A hose boom is steadied by an upright ring, 42 mm outside and 50 mm long, and this arm holds the ring off the side of a blower's outlet duct. From the ring's axis the duct's face lies 116 mm to the right, flat from 32 mm in front of the axis to 102 mm behind it, with rounded corners beyond; the arm joins the ring just above its lower end. The boom pushes the ring's upper edge, some 45 mm above the arm, with about 640 N, in any direction up to 65 degrees either side of straight ahead; both neighbours are weldable steel, the machine works outdoors, and 1,200 arms are needed a year.

The push acts above the arm, so it bends the arm out of its plane. That is the worst case. With the boom at its side limit, 580 N × 44.5 mm = 26 N m falls on a section 50 mm wide beside the ring.

In 5 mm plate this gives about 125 MPa. In 3 mm it would be 345 MPa, with no reserve even in S355. So the arm is 5 mm S355, laser cut flat with no folds.

It widens from the ring to a 132 mm root, which spreads the weld over nearly all of the duct's flat and stops short of the rounded corners. At the other end a 21 mm radius seats it against the ring over more than a third of its circumference.

The model, in FreeCAD:

```python
"""Ring arm."""

import FreeCAD as App
import Part
from FreeCAD import Vector

PLATE = 5
AXIS_Z = 255
DEPTH, SCROLL_R, THROAT_R, SCROLL_FLAT, LAND = 160, 225, 265, 5, 3
SCROLL_TOP = SCROLL_R + LAND
OUTLET_X = SCROLL_FLAT + THROAT_R - DEPTH / 2
CUTOFF_X = OUTLET_X - DEPTH / 2
STACK_H, STACK_TOP = 302, 146
BOOM_Y = 45
SLEEVE_D = 42
RING_ARM_Z, RING_ARM_ROOT = 753, (14, 146)

reach = CUTOFF_X + (DEPTH - STACK_TOP) / 2 * (RING_ARM_Z - AXIS_Z - SCROLL_TOP) / STACK_H
side = SLEEVE_D / 2 - 3

# the half turn keeps the cylinder's seam off the arm
sleeve = Part.makeCylinder(SLEEVE_D / 2, PLATE).rotated(Vector(0, 0, 0), Vector(0, 0, 1), 180)
points = [Vector(5, -side), *[Vector(reach, y - BOOM_Y) for y in RING_ARM_ROOT], Vector(5, side)]
outline = Part.makePolygon(points + points[:1])
result = Part.Face(outline).extrude(Vector(0, 0, PLATE)).cut(sleeve)
Part.show(result)
```
